- Tells a linear stage where its table is, by shading three fixed slotted sensors; 600 a year.
- Datums: table's side face (x, positive inward), table's centre (y), stage's mounting face (z); mm.
- Table: M2 threads at y±3.2, z28.3.
- Sensor slots are 3 high, centred on z5.2. Their mouths are at x0.8 and their floors at x4.3.
- A sensor must switch when the table's centre is 2 short of its beam.
- The fixed base reaches up to z14. Its side is open only for 54.5 either way from mid-travel, and the table runs 51.5 either way.
- A fixed cover stands at x−1.1.
- No load beyond its own weight, at up to 20 mm/s.

Sheet is the natural form for a blade in a 3 mm slot. I use 0.6 mm 304 stainless, laser-cut and bent once. It is stiff enough to hang from two screws and needs no coating.

The foot runs at the slot's mid-height with 1.2 free above and below. It reaches 3.4 inward, 0.9 short of the slot's floor. The inside bend radius is 0.6, so the curve ends before the sensors' mouths.

The foot is 4 wide, which puts each edge 2 from the table's centre, where switching is wanted. At the ends of the run it stays 1 inside the base's opening.

Around the screws the flag is 10 wide. It narrows between z 15.3 and 14.3, so the wide part always passes above the base. Its outer face clears the cover by 0.5.

CAD program (CadQuery, mm):

```python
"""Flag. Here x = 0 is the table's middle, so the side face from which the brief measures x is at x = -30; y and z are as in the brief."""

import cadquery as cq

CLEAR = {2: 2.2, 2.5: 2.9, 3: 3.4, 4: 4.5}
WIDTH = 60


def grid(dx, dy, nx=2, ny=2, x=0, y=0):
    return [(x + dx * (i - (nx - 1) / 2), y + dy * (j - (ny - 1) / 2)) for i in range(nx) for j in range(ny)]


BEAM_Z = 5.2
FLAG_T, FLAG_W, FLAG_TOP, FLAG_SHOULDER, FLAG_NECK = 0.6, 10, 30.5, 15.3, 14.3
FLAG_TIP_W = 4
FLAG_TIP_X = -26.6
FLAG_SCREWS = grid(6.4, 0, 2, 1, y=28.3)


def angle_section(x, z, top, tip, t):
    """An upright leg with its inside at x, and a foot with its underside at z, bent at a radius of one thickness."""
    return (
        cq.Workplane("XZ")
        .moveTo(x - t, top)
        .lineTo(x - t, z + 2 * t)
        .tangentArcPoint((x + t, z), relative=False)
        .lineTo(tip, z)
        .lineTo(tip, z + t)
        .lineTo(x + t, z + t)
        .tangentArcPoint((x, z + 2 * t), relative=False)
        .lineTo(x, top)
        .close()
    )


def flag_outline(bottom):
    half = [(FLAG_TIP_W / 2, bottom), (FLAG_TIP_W / 2, FLAG_NECK), (FLAG_W / 2, FLAG_SHOULDER), (FLAG_W / 2, FLAG_TOP)]
    return (
        cq.Workplane("YZ")
        .polyline(half + [(-y, z) for y, z in half[::-1]])
        .close()
        .pushPoints(FLAG_SCREWS)
        .circle(CLEAR[2] / 2)
    )


flag = (
    angle_section(-WIDTH / 2, BEAM_Z - FLAG_T / 2, FLAG_TOP, FLAG_TIP_X, FLAG_T)
    .extrude(FLAG_W / 2, both=True)
    .intersect(flag_outline(0).extrude(WIDTH, both=True))
)

result = flag
```
